The lower terminal of a vacuum capacitor carries 650 A RMS at 13.56 MHz from five concentric copper cylinders into a rigid bus plate, held by twelve M6 screws on a 122 mm circle, and closes the vacuum for life. Measured up from the bus face, the cylinders' feet are 91.7, 103.7, 115.7, 127.7 and 139.7 mm outside and stand at 19, 22, 25, 28 and 31 mm; a collar with a 161 mm bore stops the plate by a ledge of 159 mm bore at 22 mm, against 2,060 N of air load; a closing ring of 133.1 mm bore fits from 10 to 19 mm; and a central pump tube, 8 mm outside and 6 mm inside, reaches from 3 to 18 mm under a guard 19 mm across that stands from 1 to 14 mm. Technicians lift the unit by hand, so weight counts; 300 a year.

Current, brazing and vacuum all point to OFHC copper, turned and drilled.

- **Seats:** five steps, each 3 mm high and 0.1 mm wider than its cylinder's foot, centre the cylinders. They are turned in one chucking, so the cylinders share one axis.
- **Flange:** 160.9 mm across and 3 mm thick, it centres in the collar and puts the air's load on the ledge. The closing ring is brazed round the 133 mm terminal. It seals, and it also carries the current from the collar to the terminal: at 13.56 MHz this keeps to a skin of about 0.018 mm and can't pass through the plate.
- **Vents:** two 3 mm holes through the flange empty the pocket behind it, which would otherwise leak gas into the vacuum.
- **Recess:** 88 mm across and 14 mm deep, it hides the pump tube and saves 0.76 kg. The 5 mm web left sees about 0.75 × 0.101 × 44² / 5² = 6 MPa at its rim. The tube stops on a 1 mm shoulder round a 6 mm hole.
- **Threads:** the M6 holes are blind, 13 mm deep with 15 mm of copper behind them, so no screw opens the vacuum. Soft copper limits them to 4 N m.

The model, in build123d:

```python
"""Fixed plate."""

from build123d import *

BRAZE_PLAY = 0.1
BREAK = 0.5
FINE_BREAK = 0.3
M6 = (6, 1, 5, 10, 13)
CAN_SEAT = 161
TERMINAL_D = 133
TERMINAL_H = 19
TERMINAL_PCD = 122
TERMINAL_HOLES = 12
FLANGE_D, FLANGE_H = CAN_SEAT - BRAZE_PLAY, 3  # centres in the can and puts the air's 2 kN on its ledge
VENT_D, VENT_PCD, VENTS = 3, 154, 2  # empty the pocket behind the flange
PUMP_D = 8
PUMP_WALL = 1
PUMP_Z = 3
PUMP_H = 15
RECESS_D = 88
RECESS_H = 14
WALL = 1
GAP = 2
FIRST_D = 86
PAIRS = 5
MOVING_DS = [FIRST_D + 4 * (WALL + GAP) * i for i in range(PAIRS)]
FIXED_DS = [d + 2 * (WALL + GAP) for d in MOVING_DS]
STEP, FLOOR_Z, BOWL_D = 3, 19, 148  # the cylinders sit on concentric steps
SKIM = 0.3
FIXED_H = FLOOR_Z + PAIRS * STEP
CUT = Mode.SUBTRACT


def ring(outer, inner, z, height, mode=Mode.ADD):
    """Extrudes a ring, or a disc if inner is 0, upward from z."""
    with BuildSketch(Plane.XY.offset(z)) as plan:
        Circle(outer / 2)
        if inner:
            Circle(inner / 2, mode=CUT)
    extrude(plan.sketch, height, mode=mode)


def rims(piece, *places):
    """The circular edges at each (diameter, z)."""
    return [e for e in piece.edges().filter_by(GeomType.CIRCLE)
            if any(abs(2 * e.radius - d) + abs(e.arc_center.Z - z) < 0.001 for d, z in places)]


def pattern(pcd, count, z, start=0):
    return [Pos(0, 0, z) * place for place in PolarLocations(pcd / 2, count, start).local_locations]


def tapped(places, thread):
    d, _, drill, depth, drilled = thread
    with Locations(*places):
        CounterBoreHole(drill / 2, d / 2, depth, drilled)


with BuildPart() as p:
    ring(TERMINAL_D, PUMP_D - 2 * PUMP_WALL, 0, TERMINAL_H)
    ring(FLANGE_D, 0, TERMINAL_H, FLANGE_H)
    ring(BOWL_D, 0, TERMINAL_H, FIXED_H - TERMINAL_H)
    ring(PUMP_D + BRAZE_PLAY, 0, PUMP_Z, PUMP_H, CUT)
    for i, d in enumerate(FIXED_DS):
        ring(d - SKIM + BRAZE_PLAY, 0, FLOOR_Z + i * STEP, STEP, CUT)
    ring(RECESS_D, 0, 0, RECESS_H, CUT)
    chamfer(rims(p, (TERMINAL_D, 0), (RECESS_D, 0), (BOWL_D, FIXED_H)), BREAK)
    chamfer(rims(p, (FLANGE_D, TERMINAL_H + FLANGE_H)), FINE_BREAK)
    with Locations(*pattern(VENT_PCD, VENTS, TERMINAL_H)):
        Hole(VENT_D / 2)
    tapped([Rot(X=180) * place for place in pattern(TERMINAL_PCD, TERMINAL_HOLES, 0)], M6)

result = p.part
```
